Each end of a 220 V motor's stator needs a cap that keeps the coils off the iron while they are needle-wound over it, 20,000 a year in all, at winding temperatures up to 120 °C. With the pack's end face as z = 0, the iron has a 29 mm bore, twelve teeth 3.6 mm wide at 15° and every 30°, slots out to 25.2 mm from the axis, and two 1.3 mm holes on a 53.2 mm circle at 195 and 345°; slot film stands up to z = 2.5, and the coils rise to z = 4.3 at their inner and 6.4 at their outer ends. The housing's bore is 55.4 mm at its narrowest, the front cap passes a guide pin 2 mm thick that reaches in to y = 26 at x = -7.2, and on the rear end a ring board rests at z = 7, with 1.7 mm holes on a 32 mm circle at 45 and 135°.

I mould it in PBT-GF30 V0, which insulates, resists flame and stands the winding's heat. One shape serves both ends. A notch lets it past the guide pin, and a second one mirrors it.

The base follows the teeth and is 2.5 mm thick, level with the film's ends, so the turns that cross the end keep that distance from the iron. Cheeks at both ends of each tooth stop the turns from sliding off: 5 mm high inside and 7 mm outside, just above the coils. The outer cheeks also carry the ring board, and two pegs on the inner ones place it.

Two 1.2 mm pins locate the cap in the pack until the coils hold it down. At 54.8 mm it clears the housing by 0.3 mm all round. A small flat on the rim keeps the gate's stub inside that gap.

The model, in CadQuery:

```python
"""Stator insulator. Covers one end of the stack (z = 0), in which two pins place it, and backs the liners' ends."""

import math
import cadquery as cq

FRAME = 60
TEETH = 12
STATOR_ID = 29
TOOTH_W, TOOTH_TIP, SLOT_BOTTOM, SLOT_OPENING, SLOT_CORNER_R = 3.6, 15.4, 25.2, 2, 0.2
TOOTH_PITCH = 360 / TEETH
YOKE_CIRCLE_D = 53.2
DOWEL_D = 2
DOWEL_L = 4
DOWEL_X = 7.2
DOWEL_PLAY = 0.4
DOWEL_FLOOR = FRAME / 2 - DOWEL_L - DOWEL_PLAY / 2
FILM_T, WEDGE_LAP = 0.25, 1.5
INSULATOR_OD, INSULATOR_ID, INSULATOR_BASE, INSULATOR_H, INSULATOR_FLAT = 54.8, 29.2, 2.5, 7, 27.1
CHEEK_T, CHEEK_W, INNER_CHEEK_H = 1.5, 6.4, 5
PIN_D = 1.2
PIN_L = 1.5
PIN_ANGLES = (195, 345)
PEG_D, PEG_H, PEG_CIRCLE_D, PEG_ANGLES = 1.4, 1.4, 32, (45, 135)
COIL_INNER = TOOTH_TIP + FILM_T + WEDGE_LAP


def turned(x, y, degrees):
    c, s = math.cos(math.radians(degrees)), math.sin(math.radians(degrees))
    return x * c - y * s, x * s + y * c


PINS = [turned(YOKE_CIRCLE_D / 2, 0, angle) for angle in PIN_ANGLES]
PEGS = [turned(PEG_CIRCLE_D / 2, 0, angle) for angle in PEG_ANGLES]


def slot_side(inset):
    """One side of the slot that lies along +x, from its lip to the middle of its bottom."""
    half, tip, flank = TOOTH_PITCH / 2, TOOTH_TIP + inset, -TOOTH_W / 2 - inset
    lip = (tip - SLOT_OPENING / 2 * math.sin(math.radians(half))) / math.cos(math.radians(half))
    bottom = SLOT_BOTTOM - inset
    return [(lip, SLOT_OPENING / 2), turned(tip, flank, half), turned(bottom, flank, half), (bottom / math.cos(math.radians(half)), 0)]


def mirrored(side):
    """A side that ends on the x axis, and its mirror image."""
    return side + [(x, -y) for x, y in side[-2::-1]]


def slot_outline():
    return mirrored([(STATOR_ID / 2 - 1, SLOT_OPENING / 2), *slot_side(0)])


def rounded_corners(points, height):
    """A body in the slot, rounded at its corners against the teeth."""
    return (
        cq.Workplane("XY")
        .polyline(points)
        .close()
        .extrude(height)
        .edges("|Z")
        .filter(lambda e: abs(e.Center().y) > SLOT_OPENING / 2 + FILM_T)
        .fillet(SLOT_CORNER_R)
    )


def slotted_ring(outside, inside, notches, height):
    """The stator's outline, with a notch for the dowel at each x of notches."""
    ring = cq.Workplane("XY").circle(outside / 2).circle(inside / 2).extrude(height)
    slot = rounded_corners(slot_outline(), height)
    for i in range(TEETH):
        ring = ring.cut(slot.rotate((0, 0, 0), (0, 0, 1), i * TOOTH_PITCH))
    dowels = (
        cq.Workplane("XY")
        .pushPoints([(x, DOWEL_FLOOR + DOWEL_L / 2) for x in notches])
        .rect(DOWEL_D + DOWEL_PLAY, DOWEL_L)
        .extrude(height)
        .edges("|Z")
        .fillet(SLOT_CORNER_R)
    )
    return ring.cut(dowels)


inner = INSULATOR_ID / 2 + 0.1
insulator = slotted_ring(INSULATOR_OD, INSULATOR_ID, [DOWEL_X, -DOWEL_X], INSULATOR_BASE)

# keeps the gate's vestige off the housing
insulator = insulator.cut(
    cq.Workplane("XY", origin=(INSULATOR_FLAT, 0, 0)).box(5, INSULATOR_OD, INSULATOR_BASE, centered=(False, True, False))
)

# cheeks keep the turns on the teeth; the outer ones carry the ring board
cheeks = (
    cq.Sketch()
    .push([
        cq.Location(
            cq.Vector(*turned(SLOT_BOTTOM + CHEEK_T / 2, 0, (i + 0.5) * TOOTH_PITCH), 0),
            cq.Vector(0, 0, 1),
            (i + 0.5) * TOOTH_PITCH,
        )
        for i in range(TEETH)
    ])
    .rect(CHEEK_T, CHEEK_W)
    .push([(0, DOWEL_FLOOR + DOWEL_L / 2)])  # the dowel passes over them
    .rect(INSULATOR_OD, DOWEL_L, mode="s")
)
insulator = insulator.union(
    cq.Workplane("XY", origin=(0, 0, INSULATOR_BASE))
    .placeSketch(cheeks)
    .extrude(INSULATOR_H - INSULATOR_BASE, taper=1)
)
insulator = insulator.union(
    cq.Workplane("XY", origin=(0, 0, INSULATOR_BASE))
    .polarArray((inner + COIL_INNER) / 2, TOOTH_PITCH / 2, 360, TEETH)
    .rect(COIL_INNER - inner, TOOTH_W - 0.2)
    .extrude(INNER_CHEEK_H - INSULATOR_BASE, taper=1)
)

peg_l = INSULATOR_H + PEG_H - INNER_CHEEK_H
for x, y in PEGS:
    insulator = insulator.union(
        cq.Workplane(obj=cq.Solid.makeCone(PEG_D / 2 + 0.05, PEG_D / 2 - 0.05, peg_l, cq.Vector(x, y, INNER_CHEEK_H)))
    )
for x, y in PINS:
    insulator = insulator.union(
        cq.Workplane(obj=cq.Solid.makeCone(PIN_D / 2 - 0.1, PIN_D / 2, PIN_L, cq.Vector(x, y, -PIN_L)))
    )

result = insulator
```
